Each landing leg of a drone ends in a square metal tongue that passes through the side wall of the equipment box. When the craft slides on touchdown, the leg tries to twist the tongue in the wall with 30 N m. The wall is aluminium sheet of 0.8 mm that yields at about 190 MPa, and it needs help.

1. Datum: the tongue's axis, which is level and square to the wall. The tongue is 21.8 mm square, with its sides upright; the wall's hole is 22.4 mm square.
2. Inside, a cross tube begins 2.7 mm from the wall's inner face.
3. A shelf lies 12.5 mm above the axis. Below there is free room.
4. The tongue is already in place when this part is fitted, from below.
5. No screw heads may show outside.

Make 200 a year, for outdoor use.

A twisted square bears on opposite halves of its two upright sides. With pressure rising toward the corners, the two forces are 14.5 mm apart: 30 N m / 14.5 mm = 2.07 kN each. On the 0.8 mm wall alone the peak would be 2 × 2,070 / (10.9 × 0.8) = 475 MPa, and the hole would give way. A 2 mm plate of 7075-T6 brings it to about 190 MPa, which that alloy bears, and it fits the 2.7 mm gap.

The notch is 22.1 mm wide, so it closes on the tongue before the wall's hole does. It is open at the top, which lets the plate slide up from below, and the plate ends 1.4 mm under the shelf.

The plate is 80 × 40 mm and is bonded to the wall. About 2,300 mm² of glue at a mean radius of 25 mm carries the 30 N m at 0.5 MPa. A flat outline needs only a laser.

The part in build123d (millimetres):

```python
"""Knuckle doubler. Bonded inside the wall; its notch takes the leg's fore-and-aft moment from the tongue of the knuckle, the leg's end piece. The tongue's axis is z, and y points up"""

from build123d import *

KNUCKLE_T = 21.8
DOUBLER = (80, 40, 2)


def outline(points, plane=Plane.XY, radius=0):
    """A closed sketch through the points; a third number rounds that corner."""
    with BuildSketch(plane) as sketch:
        Polygon(*[p[:2] for p in points], align=None)
        for p in points:
            if size := p[2] if len(p) > 2 else radius:
                fillet(sketch.vertices().sort_by_distance((*p[:2], 0))[0], size)
    return sketch.sketch


def mirrored(points):
    """The points of a right half, and back along the left one."""
    return points + [(-p[0], *p[1:]) for p in reversed(points) if p[0]]


(width, height, thick), notch = DOUBLER, KNUCKLE_T / 2 + 0.15
with BuildPart() as doubler:
    extrude(outline(mirrored([(20, notch - height, 8), (width / 2, -8, 8), (width / 2, notch, 4), (notch, notch), (notch, -notch)])), amount=thick)

result = doubler.part
```
